Inside the sealed chassis of a robotic mower, a small gearmotor turns an upright lead screw that raises the cutting deck, and this part holds the motor. Measured from the screw's axis, with heights above the ground, the motor is 25 mm across, its face lies at 97 with M3 threads 8.5 mm ahead and behind, its body reaches down to 47, and the screw's 10.8 mm collar starts at 99; three chassis posts have their faces at 60, on a 21 mm radius at 60°, 180° and 300° from straight ahead, a 14 mm post stands 27 mm away at 90°, up to 66, and moving sleeves pass 20 mm from the axis above 70. If the drive stalls against its upper stop, it pushes the motor down with 300 N; we need 20,000 a year.

The stall load runs down from the motor to the posts, so a tube standing on feet carries it in compression and the foot screws aren't pulled. At its thinnest the tube has about 250 mm²: 300 / 250 = 1.2 MPa. The roof and the feet bend, and are stressed far more. Each of the two motor screws pulls on the roof with 150 N, 4.2 mm from the tube's wall; on a strip 10 mm wide that gives 150 × 4.2 / (10 × 3² / 6) = 42 MPa. Each foot takes 100 N to a post whose middle lies 5.1 mm outside the tube: 100 × 5.1 / (11 × 3² / 6) = 31 MPa. Moist PA6-GF30 bears about 100 MPa, so both hold.

PA6-GF30 is stiff and keeps its strength beside a warm motor. The tube is open below, so one core forms it and the motor slides in from there. Its bore narrows from 26.1 mm at the foot to 25.3 at the motor's face, which centres the motor.

A 3 mm roof takes two M3 screws from above, and its 11.4 mm hole leaves 0.3 mm round the screw's collar. Three feet, 3 mm thick and 11 mm wide, reach out over the posts; one passes the neighbouring 14 mm post by 1 mm.

CAD program (build123d, mm):

```python
"""Height bracket."""

import math
from functools import cache
from build123d import *

WALL = 3
DRAFT = 1.5
PIN_DRAFT = 0.6
BOSS_D, PILOT_D, CLEAR_D = 8.5, 3.3, 4.6  # for 4.2 thread-forming screws
BRACKET_TOP, BRACKET_FOOT, BRACKET_SCREW_R = 100, 60, 21


def rectangle(x, y, size, r=0):
    return [(x + i * size[0] / 2, y + j * size[1] / 2, r) for i, j in ((-1, -1), (1, -1), (1, 1), (-1, 1))]


def ring_of(count, r, start=0):
    return [(r * math.cos(a), r * math.sin(a)) for a in (math.radians(start + 360 * k / count) for k in range(count))]


def inset(corners, d):
    """The corners of the outline that runs d further in."""
    spots = [Vector(c[0], c[1]) for c in corners]
    hand = math.copysign(1, sum(a.cross(b).Z for a, b in zip(spots, spots[1:] + spots[:1])))
    moved = []
    for before, spot, after, corner in zip(spots[-1:] + spots, spots, spots[1:] + spots[:1], corners):
        u, v = (spot - before).normalized(), (after - spot).normalized()
        new = spot + Vector(-u.Y - v.Y, u.X + v.X) * (hand * d / (1 + u.dot(v)))
        r = corner[2] if len(corner) > 2 else 0
        moved.append((new.X, new.Y, r and max(r - math.copysign(1, hand * u.cross(v).Z) * d, 0.4)))
    return moved


def outline(corners, d=0):
    """A closed wire of lines and corner arcs."""
    corners = inset(corners, d)
    spots, runs = [Vector(x, y) for x, y, _ in corners], []
    for before, spot, after, (_, _, r) in zip(spots[-1:] + spots, spots, spots[1:] + spots[:1], corners):
        u, v = (before - spot).normalized(), (after - spot).normalized()
        half = math.radians(u.get_angle(v)) / 2
        reach = r and min(r / math.tan(half), 0.49 * (before - spot).length, 0.49 * (after - spot).length)
        runs.append([spot + u * reach, spot + (u + v).normalized() * reach * (1 - math.sin(half)) / math.cos(half), spot + v * reach] if r else [spot])
    edges = []
    for run, following in zip(runs, runs[1:] + runs[:1]):
        edges += [Edge.make_three_point_arc(*run)] if len(run) > 1 else []
        edges.append(Edge.make_line(run[-1], following[0]))
    return Wire(edges)


def pad(corners, start, end, d=0, draft=DRAFT, plane=Plane.XY):
    """The outline, d further in, drawn from start to end; it narrows toward the end by the draft."""
    first, way, lean = plane.offset(start) * outline(corners, d), plane.z_dir * (end - start), abs(end - start) * math.tan(math.radians(draft))
    if any(0 < edge.radius < abs(lean) + 0.2 for edge in first.edges().filter_by(GeomType.CIRCLE)):
        return Solid.make_loft([first, plane.offset(end) * outline(corners, d + lean)], ruled=True)
    solid = Solid.extrude(Face(first), way)
    return solid.draft(solid.faces().filter_by(lambda f: abs(f.normal_at().dot(plane.z_dir)) < 0.5), Plane(plane.offset(start).origin, z_dir=way), draft) if draft else solid


def peg(x, y, start, end, d, draft=PIN_DRAFT, plane=Plane.XY):
    """A round boss or hole, d across at its start; a positive draft narrows it toward the end."""
    base, length = Plane(plane.from_local_coords((x, y, start)), z_dir=plane.z_dir * math.copysign(1, end - start)), abs(end - start)
    if not draft:
        return Solid.make_cylinder(d / 2, length, base)
    return Solid.make_cone(d / 2, d / 2 - length * math.tan(math.radians(draft)), length, base)


def boss(x, y, face, root, d=BOSS_D, plane=Plane.XY):
    """A screw boss, d across at its face and wider toward its root."""
    return peg(x, y, face, root, d, -PIN_DRAFT, plane)


def hole(x, y, start, end, d=PILOT_D, plane=Plane.XY):
    return peg(x, y, start, end, d, 0, plane)


@cache
def make_height_bracket():
    """The motor's axis is the origin."""
    feet = ring_of(3, BRACKET_SCREW_R, 60)
    with BuildPart() as bracket:
        add(boss(0, 0, BRACKET_TOP, BRACKET_FOOT, 31))
        with PolarLocations(0, 3, 60):
            add(pad(rectangle(BRACKET_SCREW_R - 5, 0, (20, 11), 4), BRACKET_FOOT, BRACKET_FOOT + WALL, 0, 1))
        add(peg(0, 0, BRACKET_FOOT, BRACKET_TOP - WALL, 26.1), mode=Mode.SUBTRACT)
        add([hole(0, 0, BRACKET_TOP - 4, BRACKET_TOP, 11.4)] + [hole(x, 0, BRACKET_TOP - 4, BRACKET_TOP, 3.3) for x in (-8.5, 8.5)]
            + [hole(x, y, BRACKET_FOOT, BRACKET_FOOT + WALL, CLEAR_D) for x, y in feet], mode=Mode.SUBTRACT)
    return bracket.part


result = make_height_bracket()
```
